We need 200,000 covers a year for a slide-in server power supply. The cover closes the top and right side of a case 68 x 183 x 39.6 mm. Datum: outer bottom left front corner, x right, y back, z up.
- The left wall, 0.8 thick, takes M2.5 screws into the cover at (y, z) 37, 34.6 and 140, 34.6.
- On the right, M2.5 countersunk screws go into parts inside at 13, 16.8; 178, 12; 178, 29. Their heads are small, 4 mm wide and 0.75 deep. Heads flush.
- Pegs of 2.2 mm on the front panel reach into the right side at y 4.4, z 10.3, 23.3 and 34.4.
- A latch sits inside the right side, on 2.5 mm rivets at 53, 30.6 and 63, 30.6. Its hook passes out at y 6.5 to 12.5, z 37.4 to 38.2. It can pass on 100 N.
- A fan fills x 1.9 to 41.9, y 2.3 to 30.3, up to z 40.4.
- A divider right of the fan has a top flange at x 44.6 to 47.4, z 38 to 38.8, with its front edge at y 3.4. The cover must stop it when the handle pulls it forward.
- The front panel's right flange has a window 6 long and 3.2 high at 6.2, 16.8, which must stay open.
- The floor's right edge is notched in to x 64.6 for tabs on the cover, at y 7.5 to 17.5, 87 to 95 and 164.5 to 172.5.
- A lug in the bay, its edge rounded 1 mm, needs the top left corner free, 4 wide and 3.6 deep, from y 150.

Galvanised steel 0.8 mm thick, from a progressive die, gives top and right wall in one piece. The fan stands higher than the cover, so the top is cut away over it, to x 42.6 and y 30.9.

A flange on the left goes down inside the left wall. It has two extruded collars, which with the sheet give 1.7 mm of M2.5 thread; the sheet alone would give 0.8. On the right the screws and rivets sit in countersinks, so nothing drags in the bay. The peg holes are 2.6 mm, 0.2 clear all round. A half-sheared peg under the top stands 0.1 in front of the divider's flange and stops it.

Behind y 150 the top steps down and out to the left edge, which leaves the corner free for the lug. The hook's window runs from y 5.7 to 14 and cuts through the top bend.

Three tabs turn in along the lower right edge. That edge has screws only near its two ends, so the first articles should be gauged for bulging in between.

The part in CadQuery (millimetres):

```python
"""Cover."""

import cadquery as cq
import math

WIDTH, LENGTH, HEIGHT = 68, 183, 39.6
T = 0.8  # sheet thickness, and inside radius of the bends
R = 2 * T  # outside radius of the bends
RELIEF, PLAY = 1, 0.2
KEY_X, KEY_Y, KEY_Z = 4, 150, 36  # a rebate in the rear top left corner keys the unit in its bay
SKIRT_Z = 31
COVER_TABS, COVER_TAB_W, COVER_TAB_L = (11.5, 91, 168.5), 7, 1.2
COVER_SCREWS_LEFT = [(37, 34.6), (140, 34.6)]
GRILLE_SCREWS = [(178, 12), (178, 29)]
PANEL_SCREW_RIGHT = (13, 16.8)
PEGS, PANEL_STOP, PEG_D, PEG_H = [(4.4, 10.3), (4.4, 23.3), (4.4, 34.4)], (46.2, 2.2), 2.2, 0.4
SIDE_WINDOW, SIDE_WINDOW_SIZE = (6.2, 16.8), (6, 3.2)
SCREW_D = 2.5
SCREW_HEAD = 4
SCREW_HOLE = 2.9
COLLAR_H = 0.9
RIVET_D = 2.5
RIVET_PLAY = 0.1
RIVET_FLARE = 1.2
FAN = 40
FAN_DEPTH = 28
FAN_X = 21.9
FAN_Y = 2.3
SLOT_Z = 37
HOOK_Y = 6.5
HOOK_L = 7
LATCH_RIVETS = [(53, 30.6), (63, 30.6)]


def side(x):
    """The plane at x with y and z as its axes; it extrudes to the right."""
    return cq.Workplane("YZ", origin=(x, 0, 0))


def level(z):
    """The horizontal plane at z."""
    return cq.Workplane("XY", origin=(0, 0, z))


def outline(plane, *corners):
    """A polygon of sheet on a plane; a corner's third number is its radius."""
    piece = plane.polyline([c[:2] for c in corners]).close().extrude(T)
    for u, v, radius in (c for c in corners if c[2:] and c[2]):
        middle = plane.plane.toWorldCoords((u, v, T / 2)).toTuple()
        piece = piece.edges(cq.NearestToPointSelector(middle)).fillet(radius)
    return piece


def span(plane, u0, u1, v0, v1, radius=0):
    """A rectangle of sheet between two pairs of coordinates."""
    return outline(plane, (u0, v0, radius), (u1, v0, radius), (u1, v1, radius), (u0, v1, radius))


def bend(x, z, y0, y1, dx, dz):
    """A right-angled bend about the axis at x and z, from y0 to y1, bulging toward (dx, dz)."""
    inner, k = R - T, math.sqrt(0.5)
    return (
        cq.Workplane("XZ", origin=(0, y0, 0))
        .moveTo(x + dx * R, z)
        .threePointArc((x + dx * R * k, z + dz * R * k), (x, z + dz * R))
        .lineTo(x, z + dz * inner)
        .threePointArc((x + dx * inner * k, z + dz * inner * k), (x + dx * inner, z))
        .close()
        .extrude(y0 - y1)
    )


cut_x, cut_y, z, tab = FAN_X + FAN / 2 + 0.7, FAN_Y + FAN_DEPTH + 0.6, HEIGHT - R, COVER_TAB_W / 2
window, key, knee = (HOOK_Y - 0.8, HOOK_Y + HOOK_L + 0.5), KEY_Y + RELIEF, KEY_Z - T + R

top = outline(
    level(HEIGHT - T),
    (cut_x, 0, 0.5), (WIDTH - R, 0), (WIDTH - R, LENGTH), (KEY_X + R, LENGTH),
    (KEY_X + R, KEY_Y), (T + R, KEY_Y), (T + R, cut_y), (cut_x, cut_y, 0.5),
).cut(span(level(HEIGHT - T), KEY_X, KEY_X + R + RELIEF, KEY_Y, key, 0.4))

wall = outline(side(WIDTH - T), (0, T, 0.5), (LENGTH, T, 0.5), (LENGTH, z), (0, z))
wall = wall.cut(span(side(WIDTH - T), *window, SLOT_Z, HEIGHT, 0.4))
for y in COVER_TABS:
    wall = wall.cut(span(side(WIDTH - T), y - tab - RELIEF, y + tab + RELIEF, 0, R + 0.5, 0.4))
    wall = wall.union(span(side(WIDTH - T), y - tab, y + tab, R, R + 1))
wall = wall.pushPoints(PEGS).circle(PEG_D / 2 + PLAY).cutBlind(T)
wall = wall.cut(side(WIDTH - T).center(*SIDE_WINDOW).rect(*SIDE_WINDOW_SIZE).extrude(T).edges("|X").fillet(0.4))

cover = top.union(wall)
for y0, y1 in ((0, window[0]), (window[1], LENGTH)):
    cover = cover.union(bend(WIDTH - R, z, y0, y1, 1, 1))
for y in COVER_TABS:
    cover = cover.union(bend(WIDTH - R, R, y - tab, y + tab, 1, -1))
    cover = cover.union(
        outline(
            level(0),
            (WIDTH - R, y - tab), (WIDTH - R, y + tab),
            (WIDTH - R - COVER_TAB_L, y + tab, 0.5), (WIDTH - R - COVER_TAB_L, y - tab, 0.5),
        )
    )

# the flange starts shallow behind the fan, where the fan's leads come out
flange = outline(
    side(T),
    (cut_y, z), (cut_y, KEY_Z, 0.5), (cut_y + 2.5, KEY_Z, 0.5),
    (cut_y + 2.5, SKIRT_Z, 1), (KEY_Y, SKIRT_Z, 1), (KEY_Y, z),
)
shelf = outline(
    level(KEY_Z - T),
    (KEY_X + T - R, key), (KEY_X + T - R, LENGTH), (0, LENGTH, 0.5), (0, key, 0.5),
)
cover = (
    cover.union(flange)
    .union(bend(T + R, z, cut_y, KEY_Y, -1, 1))
    .union(bend(KEY_X + R, z, key, LENGTH, -1, 1))
    .union(span(side(KEY_X), key, LENGTH, knee, z))
    .union(bend(KEY_X + T - R, knee, key, LENGTH, 1, -1))
    .union(shelf)
)

# tapped collars
cover = cover.union(side(R).pushPoints(COVER_SCREWS_LEFT).circle((SCREW_D + T) / 2).extrude(COLLAR_H))
cover = cover.copyWorkplane(side(R + COLLAR_H)).pushPoints(COVER_SCREWS_LEFT).hole(SCREW_D, 2 * COLLAR_H)

# half-sheared peg
cover = cover.union(level(HEIGHT - T - PEG_H).pushPoints([PANEL_STOP]).circle(PEG_D / 2).extrude(PEG_H))
cover = cover.copyWorkplane(level(HEIGHT)).pushPoints([PANEL_STOP]).hole(PEG_D, PEG_H)

# countersinks
result = (
    cover.copyWorkplane(side(WIDTH))
    .pushPoints([PANEL_SCREW_RIGHT] + GRILLE_SCREWS)
    .cskHole(SCREW_HOLE, SCREW_HEAD, 90, T)
    .copyWorkplane(side(WIDTH))
    .pushPoints(LATCH_RIVETS)
    .cskHole(RIVET_D + RIVET_PLAY, RIVET_D + RIVET_FLARE, 90, T)
)
```
